A ball screw axis needs a block at its motor end to hold the screw's fixed bearings. Datum: centre of the base's end face at bed level, x into the base, z up, in mm.
- Base: M4 threads at y ±34.5, z 7.5 and 30; 4 mm dowels at y ±28.5, z 24.5. Only the base may touch the bed.
- Base channel: 49 wide up to z 48, narrowing to 37 at z 59.
- Bearing pair on z 41: 28 outside, 16 long, up to 0.5 shorter by tolerance, inner end at x 2.9. A 42 mm ring with four M3 on a 35 circle clamps the outer rings.
- Thrust: 1,025 N either way at peak.
- Motor plate: slides across the outer face; M5 at y ±22, z 20 and 62.
- Polyurethane stop ring, 28 outside, its back at x 6.5.
- Cover strip's clamp: seat at z 62.5, M3 at x 5, y ±15.
- 2,000 a year.

The block is milled from 6061-T6 plate. Bearing seat and dowel holes are cut in one set-up, because together they put the screw in line with the guide.

Outside the base the block is 12.5 mm thick, and the seat is 15.4 mm deep, so the seat runs 2.9 mm into a boss that reaches into the base. Even a pair 0.5 mm short stands 0.1 mm proud, and the ring clamps it. Behind the seat, 3.6 mm of metal takes the inward thrust: 1,025 / (π x 27.7 x 3.6) = 3.3 MPa in shear.

The boss is 36 mm wide. That clears the channel's mouth by 0.5 mm a side and leaves 4 mm beside the seat. It also holds the stop ring, in a 27.7 mm groove behind a 27 mm lip, and the clamp's threads.

The M4 heads sink into counterbores 4.5 mm deep, so the motor plate can slide over them. The underside is 0.5 mm above the bed. Inside corners of the outline have a 1.6 mm cutter radius.

The part in CadQuery (millimetres):

```python
"""Drive block."""

from math import pi, sin
import cadquery as cq

AXIS_Z = 41
PITCH = {3: 0.5, 4: 0.7, 5: 0.8, 6: 1}
CLEAR = {3: 3.4, 4: 4.5, 5: 5.5}
CLAMP_THREAD = 8
RETAINER_THREAD = 8
PLATE_THREAD = 8.7
LEDGE_Z = 36
TOP_Z = 62.5
MOUTH_Y = 18.5
END_HOLES = [(s * 34.5, z) for s in (-1, 1) for z in (7.5, 30)]
PIN_HOLES = [(s * 28.5, 24.5) for s in (-1, 1)]  # ISO 2338 dowels put both blocks on the axis of the guide
PIN_SLIP = 4.01
CLAMP_L = 10
CLAMP_HOLES = [(0, -15), (0, 15)]
DRIVE_T = 12.5
DRIVE_Y = 40
DRIVE_TOP_Y = 31.5
DRIVE_Z = 71
BLOCK_Z = 0.5  # the blocks stand clear of the machine face: only the foot of the base seats on it
BLOCK_GRIP = 8
BLOCK_BORE = 8
CORNER_R = 1.6  # inside corners of the blocks
BOSS_L, BOSS_Y, BOSS_Z, BOSS_R, LEAD_IN = CLAMP_L, MOUTH_Y - 0.5, 23, 0.5, 0.6
DRIVE_BUMPER_D = 28
DRIVE_SEAT = 3.5
LIP_SQUEEZE, SEAT_SQUEEZE, BUMPER_GROOVE = 1, 0.3, 2
FIXED_D = 28
FIXED_W = 8
RETAINER_BORE = 23.5
RETAINER_CIRCLE = 35
FIXED_SEAT = 2 * FIXED_W - 0.6  # the back-to-back pair stands proud, so the retainer clamps its outer rings (screws 0.5 Nm)
PLATE_HOLES = [(s * 22, AXIS_Z + t * 21) for s in (-1, 1) for t in (-1, 1)]


def mirrored(half):
    """A whole section from its +y half."""
    return half + [(-y, *rest) for y, *rest in reversed(half)]


def square(circle, y=0):
    """Four holes at 45 degrees on a circle about a shaft."""
    a = circle / 2 * sin(pi / 4)
    return [(y + s * a, AXIS_Z + t * a) for s in (-1, 1) for t in (-1, 1)]


def drill(body, face, places, d, depth):
    """Holes along the normal of a workplane that looks into the body."""
    return body.cut(face.pushPoints(places).circle(d / 2).extrude(depth))


def tap(body, face, places, d, depth):
    body = drill(body, face, places, d, depth)
    return drill(body, face, places, d - PITCH[d], depth + 3 * PITCH[d])


def lead_in(body, x, way, d):
    """A conical mouth on the shaft axis, narrowing along way."""
    cone = cq.Solid.makeCone(d / 2 + LEAD_IN, d / 2, LEAD_IN, cq.Vector(x, 0, AXIS_Z), cq.Vector(way, 0, 0))
    return body.cut(cq.Workplane(obj=cone))


AXIS = [(0, AXIS_Z)]
RETAINER_HOLES = square(RETAINER_CIRCLE)
DRIVE_OUTLINE = mirrored([(DRIVE_Y, BLOCK_Z), (DRIVE_Y, LEDGE_Z - 1), (DRIVE_Y - 1, LEDGE_Z), (DRIVE_TOP_Y, LEDGE_Z),
                          (DRIVE_TOP_Y, DRIVE_Z - 1.5), (DRIVE_TOP_Y - 1.5, DRIVE_Z)])


def boss(bumper, seat):
    """Reaches into the base: it carries the bumper and the strip clamp's threads.."""
    body = (
        cq.Workplane("YZ")
        .center(0, (BOSS_Z + TOP_Z) / 2)
        .rect(2 * BOSS_Y, TOP_Z - BOSS_Z)
        .extrude(BOSS_L)
        .edges("|X")
        .fillet(BOSS_R)
    )
    end = cq.Workplane("YZ", origin=(BOSS_L, 0, AXIS_Z)).workplane(invert=True)
    top = cq.Workplane("XY", origin=(CLAMP_L / 2, 0, TOP_Z)).workplane(invert=True)
    body = drill(body, end, [(0, 0)], bumper - LIP_SQUEEZE, seat)  # the bumper swells again behind this lip
    body = lead_in(body, BOSS_L, -1, bumper - LIP_SQUEEZE)
    groove = end.workplane(offset=seat - BUMPER_GROOVE)
    body = drill(body, groove, [(0, 0)], bumper - SEAT_SQUEEZE, BUMPER_GROOVE)
    return tap(body, top, CLAMP_HOLES, 3, CLAMP_THREAD)


block = (
    cq.Workplane("YZ")
    .polyline(DRIVE_OUTLINE)
    .close()
    .extrude(-DRIVE_T)
    .edges(cq.selectors.BoxSelector((-DRIVE_T, -DRIVE_TOP_Y - 0.5, LEDGE_Z - 0.5),
                                    (0, DRIVE_TOP_Y + 0.5, LEDGE_Z + 0.5)))
    .fillet(CORNER_R)
    .faces("<X")
    .edges()
    .chamfer(0.5)
    .union(boss(DRIVE_BUMPER_D, DRIVE_SEAT))
)

back = cq.Workplane("YZ", origin=(-DRIVE_T, 0, 0))
block = drill(block, back, AXIS, FIXED_D, FIXED_SEAT)  # housing seat 7001
block = lead_in(block, -DRIVE_T, 1, FIXED_D)
block = drill(block, back, PIN_HOLES, PIN_SLIP, DRIVE_T)
block = drill(block, back, AXIS, RETAINER_BORE, DRIVE_T + BOSS_L)
block = drill(block, back, END_HOLES, CLEAR[4], DRIVE_T)
block = drill(block, back, END_HOLES, BLOCK_BORE, DRIVE_T - BLOCK_GRIP)
block = tap(block, back, RETAINER_HOLES, 3, RETAINER_THREAD)
block = tap(block, back, PLATE_HOLES, 5, PLATE_THREAD)

result = block
```
